- Axle of one planet gear in a gearbox, and inner race of its needles.
- Datum: inner face of the carrier's front cheek, z = 0, positive to the rear.
- Front cheek z = -7.5 to 0; rear cheek z = 24 to 31.5. Both have a 10.2 hole right through. The pin must stay put without turning and must not stand out of either cheek.
- It goes in from the rear and pushes out a dummy pin that holds the needles.
- Nineteen needles, 2 × 21.8, centred on z = 12, roll on it.
- Load 3.8 kN, spread along the needles, always across the pin.
- Grease, up to 90 °C; 9,000 a year.

Needles roll directly on the pin, so it is 100Cr6, hardened through. A plain cylinder can be turned and parted from bar and then ground centreless, which holds race and press seats to one size.

The diameter is 10.23, a 0.03 press in both cheeks, so no clip or screw is needed. Chamfers of 0.5 lead it into the holes and past the needles.

It is 37.5 long: flush at the rear, 6 deep in the front cheek and 1.5 short of that cheek's outer face.

Taking the supports at mid-seat, bending is 1.9 kN × (15.4 - 5.45) mm = 18.9 N m. On a section modulus of 105 mm³ that is 180 MPa, low for this steel. The pin stays solid.

The model, in build123d:

```python
"""Planet pin.

Here z = 0 is the pin's front end, which lies at z = -6 from the brief's datum; positive is to the rear in both.
PIN_X and PIN_END_X are the pin's ends, counted from the face of the gearbox's output flange.
"""

import math
from build123d import *

EDGE = 0.5
PIN_D, PIN_PRESS, PIN_X, PIN_END_X = 10.2, 0.03, 21.5, 59


def contour(corners):
    """The closed outline as segments (start, end, centre of the arc or None), in radius and z."""
    points = [Vector(corner[0] / 2, corner[1]) for corner in corners]
    eased = []
    for k, (point, corner) in enumerate(zip(points, corners)):
        size = corner[2] if len(corner) > 2 else 0
        back, on = ((points[(k + step) % len(points)] - point).normalized() for step in (-1, 1))
        half_angle = math.radians(back.get_angle(on)) / 2
        leg = size if size >= 0 else -size / math.tan(half_angle)
        centre = point - (back + on).normalized() * size / math.sin(half_angle) if size < 0 else None
        eased.append((point + back * leg, point + on * leg, centre))
    segments = []
    for (start, end, centre), (following, _, _) in zip(eased, eased[1:] + eased[:1]):
        segments += [(a, b, c) for a, b, c in ((start, end, centre), (end, following, None)) if (a - b).length > 1e-6]
    return segments


def half_section(corners):
    edges = []
    for start, end, centre in contour(corners):
        if centre is None:
            edges.append(Edge.make_line(start, end))
        else:
            middle = centre + ((start + end) / 2 - centre).normalized() * (start - centre).length
            edges.append(Edge.make_three_point_arc(start, middle, end))
    return Plane.XZ * Face(Wire(edges))


PIN_L = PIN_END_X - PIN_X
PIN_OUTLINE = [(0, 0), (PIN_D + PIN_PRESS, 0, EDGE), (PIN_D + PIN_PRESS, PIN_L, EDGE), (0, PIN_L)]

with BuildPart() as pin:
    revolve(half_section(PIN_OUTLINE), Axis.Z)

result = pin.part
```
